The heated chamber of a flask shaker is lined with metal. One strip forms floor, back and ceiling; this part closes it at the left and at the right. x is from the chamber's middle, y from the cabinet's rear face, z from the chamber's mid-height.

- Strip: its edges end at x 260.5; outer faces at z ±316 and y 39. At the front it has lips of its own, out to x 284, which begin at z ±317; this part's lip ends against them. The joint must hold three litres of spilled culture.
- Cabinet frame: front face at y 620, from x 265 outward; 4.2 mm screws at x 273, z ±180.
- Door seal: 22 mm wide, bonded in front of the frame from x 262 to 284.
- Shelf supports: two upright channels on the inside, at y 145 and 550, carrying 30 and 34 N: half of a 28 N shelf with 100 N on it.
- Insulation: starts at x 268.5.
- Up to 80 °C, wiped with 70% ethanol.
- 800 a year, for both sides together.

Spills, heat and ethanol call for bare stainless steel: 1 mm 304 sheet, polished, laser-cut, folded once and passivated after welding.

The flat wall covers the strip's edges and stands 1 mm proud of its outer faces at floor, ceiling and back. That leaves a step on the outside, on which a watertight TIG seam can run.

At the front the sheet turns outward in a lip that ends at x 284, level with the seal's outer edge. The lip lies on the cabinet's frame and carries the seal. Its two 4.5 mm screw holes are on the seal's centre line, so the seal hides the screws.

The part is the same above and below mid-height, with the holes at z ±180. Turned over, it fits the opposite side, and one drawing serves all 800.

The shelf asks little: 30 + 34 = 64 N, acting along the wall.

CAD program (build123d, mm):

```python
"""Liner side."""

from build123d import *

UP = (0, 0, 1)
FRONT = (0, 1, 0)
SIDES = (-1, 1)
CUT = Mode.SUBTRACT
DEPTH = 620
STAINLESS = 1
IN_HALF, FLOOR, CEILING, BACK = 260.5, 275, 905, 40
MID = (FLOOR + CEILING) / 2
SEAL_HALF = 284
SEAL_HIGH = 338
GASKET_W = 22
SEAL_Y = DEPTH + STAINLESS
SEAL_X, SEAL_Z = SEAL_HALF - GASKET_W / 2, SEAL_HIGH - GASKET_W / 2
LINER_SCREWS = [(s * x, SEAL_Y, MID + u * z) for x, z in ((SEAL_X, 180), (150, SEAL_Z)) for s in SIDES for u in SIDES]


def on(point, way=UP):
    """The place at a point whose z runs along a way."""
    return Plane(point, z_dir=way).location


def holes(d, points, way=UP, reach=12):
    """Holes that reach to both sides of their points."""
    with Locations(*[on(p, way) for p in points]):
        Cylinder(d / 2, 2 * reach, mode=CUT)


def bent(plane, points, t, span, r=None):
    """A bent sheet whose middle runs through the points, between two offsets of the plane. The inside radius is r, or t if none is given."""
    with BuildPart() as part:
        with BuildSketch(plane.offset(span[0])):
            with BuildLine():
                FilletPolyline(*points, radius=(r or t) + t / 2)
            trace(line_width=t)
        extrude(amount=span[1] - span[0], dir=plane.z_dir)
    return part.part


with BuildPart() as part:
    e, high = STAINLESS / 2, CEILING + 2 - MID
    add(bent(Plane.XY, [(IN_HALF + e, BACK - 2), (IN_HALF + e, DEPTH + e), (SEAL_HALF, DEPTH + e)], STAINLESS, (-high, high)))
    holes(4.5, [(x, y, z - MID) for x, y, z in LINER_SCREWS if x == SEAL_X], FRONT)

result = part.part
```
